Needed: 20 a year of a rod that keeps a lifting crossbar level in a robot's coupling.

- The crossbar is 15.9 mm thick and rises and falls by 40 mm on a central screw. A load of 295 N presses down on it 95 mm behind the screw and tries to tilt it.
- The rod hangs from the crossbar's underside, 60 mm ahead of the screw, at a 9 mm hole countersunk from above for an M8 screw.
- Its lower end slides in a fixed plain bush, 20 mm bore and 9 mm long. With the crossbar raised, the bush lies 140.6 to 149.6 mm below the crossbar's underside.
- On the way it passes a 22.5 mm hole in a moving beam. Lowered, it enters a 24 mm hole in the floor plate, and the crossbar's underside stops 13.8 mm above the beam, on two collars. The nearer collar's edge is 14 mm from the rod's axis.
- No lubrication; some damp.

The tilting moment is 28 Nm (295 N × 95 mm), and the rod carries it as a cantilever from the crossbar down to the bush. At 19.95 mm diameter it slides in the 20 mm bush and clears the beam's hole. Bending is highest just below the head, where the thread hollows it, at about 35 N/mm².

The joint at the crossbar matters more than the shank. A head 25 mm across gives the M8 screw a wide face to clamp. Round the 9 mm hole, the moment starts to open that face if the screw clamps it with less than about 7.9 kN (28 Nm over 3.5 mm, the face's section modulus divided by its area). An M8 tightened to 20 Nm clamps with about 12.5 kN, 1.6 times as much. The head is 8 mm thick, and stays 5.8 mm above the beam and 1.5 mm from the collar. The thread is 17 mm deep.

The rod is 154.4 mm long, so its full diameter still reaches through the bush when the crossbar is up. A 1 mm taper leads it in. It is turned from stainless bar against the tailstock, because it runs dry and must not rust.

The part in CadQuery (millimetres):

```python
"""Steady rod. Hangs from the crossbar's underside, z = 0, into a fixed bush, and takes the moment of the crossbar's off-centre load."""

import cadquery as cq

T48 = 4.76
PITCH = {2.5: 0.45, 3: 0.5, 4: 0.7, 5: 0.8, 6: 1, 8: 1.25, 10: 1.5, 12: 1.75}
DECK_TOP = 315
DECK_Z = DECK_TOP - T48
BAR_T = 15.875
BAR_Z = DECK_Z - 1 - BAR_T
LIFT_Z = 147
STEADY_D = 20


def turned(*points):
    """Revolves the profile of (diameter, z) points about z."""
    profile = [(d / 2, z) for d, z in points]
    return cq.Workplane("XZ").polyline(profile).close().revolve(360, (0, 0), (0, 1))


def drilled(d, depth):
    """A blind hole that ends in the drill's point."""
    return turned((0, 0), (d, 0), (d, -depth), (0, -depth - 0.3 * d))


def tapped(d, depth):
    """A blind thread, drilled three pitches deeper."""
    drill = drilled(round(d - PITCH[d] + 0.01, 1), depth + 3 * PITCH[d])
    return drill.union(cq.Workplane("XY").circle(d / 2).extrude(-depth))


STEADY_L = BAR_Z - LIFT_Z + 8
STEADY = [(STEADY_D - 2, -STEADY_L), (STEADY_D - 0.05, 1 - STEADY_L), (STEADY_D - 0.05, -8), (25, -8), (25, 0)]

rod = turned((0, -STEADY_L), *STEADY, (0, 0)).cut(tapped(8, 17))

result = rod
```
